This is the stop that hangs under a robot's turret and ends its slewing. It travels on a radius of 278 mm and strikes a steel lever on the base.

Heights are measured down from its seat on the turret. The seat is 85 mm across, with a reamed 25 mm hole, 19 deep, in the middle and four M10 threads on a 62 mm circle. The lever lies between 28 and 53 mm down. The block that carries the lever begins 314 mm from the slewing axis and reaches up to 25 mm.

A hit pushes sideways with up to 130 kN, from either direction. The lever meets the dog at a slightly different angle each way. The dog must survive; a crush element elsewhere is the part that gets replaced. Annual need: 300.

The lever strikes from two directions at differing angles, so a round nose is the natural shape, and the whole dog can be turned from 42CrMo4 bar.

The nose is 40 across and ends 52 mm down, so it meets the lever over nearly its full thickness. The force acts about 40 mm down, 20 below the foot: 130,000 × 20 / 6,283 = 414 MPa. That rules out mild steel and needs the bar quenched and tempered.

The foot is 84 across and 20 thick, which passes 5 mm above the block. Its width resists tipping: 130 kN × 40 mm loads the worst of the four M10 screws with about 37 kN. So they must be class 12.9, whose proof load is 56 kN; class 8.8 has only 34. Their heads are sunk 11 mm. An 18 mm spigot of 24.96 enters the reamed hole and takes the side force, 130,000 / 489 = 266 MPa in shear even without friction, so the screws aren't sheared.

The part in build123d (millimetres):

```python
"""Slewing dog, drawn nose up: z = 0 is its seat on the turret, and z grows toward the nose, which hangs down on the robot."""

import math
from dataclasses import dataclass
from build123d import *

PITCH = {3: 0.5, 4: 0.7, 5: 0.8, 6: 1, 8: 1.25, 10: 1.5, 12: 1.75, 16: 2, 20: 2.5}
CLINCH = {3: (4.2, 6.35, 1.5), 4: (5.4, 7.9, 2)}  # self-clinching nuts: hole, outside, height
LEAD_IN = 0.5


@dataclass
class Holes:
    """Like holes in a face whose z points out of the metal. kind: plain (through), tap, tap through, ream, ream through or clinch (for a pressed-in nut)."""
    face: Plane
    points: list
    d: float
    depth: float
    kind: str = "plain"
    sink: tuple = ()  # counterbore: diameter, depth
    fine: float = 0

    @property
    def pitch(self):
        return self.fine or PITCH[self.d]

    @property
    def finished(self):
        """How deep the tap or reamer goes."""
        return self.depth + {"tap through": 2 * (self.fine or PITCH.get(self.d, 0)) + 0.5, "ream": 1, "ream through": 2}.get(self.kind, 0)

    @property
    def drill(self):
        """The drill's diameter, and the depth of its full diameter."""
        if self.kind == "clinch":
            return CLINCH[self.d][0], self.depth + 0.5
        if "tap" in self.kind:
            return round(self.d - self.pitch + 0.01, 1), self.finished + 3 * self.pitch
        return (self.d - (0.2 if self.d <= 13 else 0.25), self.finished + 0.5) if "ream" in self.kind else (self.d, self.depth + 0.5)

    def places(self, lift=0):
        return [self.face.location * Pos(x, y, lift) for x, y in self.points]


def polar(radius, degrees):
    return radius * math.cos(math.radians(degrees)), radius * math.sin(math.radians(degrees))


def circle(diameter, count, start=0):
    return [polar(diameter / 2, start + 360 * k / count) for k in range(count)]


def top(z, x=0, y=0):
    return Plane((x, y, z), (1, 0, 0), (0, 0, 1))


SLEW_SPIGOT = (25, 18)
SLEW_FOOT = (84, 20)
SLEW_NOSE = (40, 52)
SLEW_SCREWS = circle(62, 4, 45)
SLEW_DOG_HOLES = [Holes(top(SLEW_FOOT[1]), SLEW_SCREWS, 11, SLEW_FOOT[1], sink=(18, 11))]


def stepped(bore, *steps):
    """The section of a turned piece from its steps (diameter, from, to), with a lead-in at each end of bore and outside."""
    side = [(d / 2, z) for d, z0, z1 in steps for z in (z0, z1)]
    (r0, z0), (r1, z1), r, c = side[0], side[-1], bore / 2, LEAD_IN
    outside = [(r0 - c, z0), (r0, z0 + c), *side[1:-1], (r1, z1 - c), (r1 - c, z1)]
    return [(r, z0 + c), (r + c, z0), *outside, (r + c, z1), (r, z1 - c)] if bore else [(0, z0), *outside, (0, z1)]


SLEWING_DOG = stepped(0, (SLEW_SPIGOT[0] - 0.04, -SLEW_SPIGOT[1], 0), (SLEW_FOOT[0], 0, SLEW_FOOT[1]), (SLEW_NOSE[0], SLEW_FOOT[1], SLEW_NOSE[1]))
CUT = Mode.SUBTRACT


def outline(points):
    """A sketch through corners (x, y) or (x, y, radius)."""
    sketch = Face(Wire.make_polygon([p[:2] for p in points]))
    for radius in sorted({p[2] for p in points if len(p) > 2}):
        corners = sketch.vertices()
        sketch = sketch.fillet_2d(radius, [min(corners, key=lambda v: math.dist((v.X, v.Y), p[:2])) for p in points if p[2:] == (radius,)])
    return sketch


def turned(section, face=Plane.XY, mode=Mode.ADD):
    """Revolves a section of (radius, z) about a face's z."""
    revolve(face.location * (Plane.XZ * outline(section)), Axis(face.origin, face.z_dir), mode=mode)


def drill(patterns):
    tools = []
    for holes in patterns:
        d, depth = holes.drill
        steps = [holes.sink] if holes.sink else []
        steps += [(holes.d, holes.finished), (d, depth)] if "tap" in holes.kind else [(max(d, holes.d), depth)]
        side = [(size / 2, -z) for (size, end), start in zip(steps, [-1] + [s[1] for s in steps]) for z in (start, end)]
        tool = Solid.revolve(Plane.XZ * outline([(0, 1), *side, (0, -depth - 0.3 * d)]), 360, Axis.Z)
        tools += [tool.moved(place) for place in holes.places()]
    if tools:
        add(tools, mode=CUT)


with BuildPart() as dog:
    turned(SLEWING_DOG)
    drill(SLEW_DOG_HOLES)

result = dog.part
```
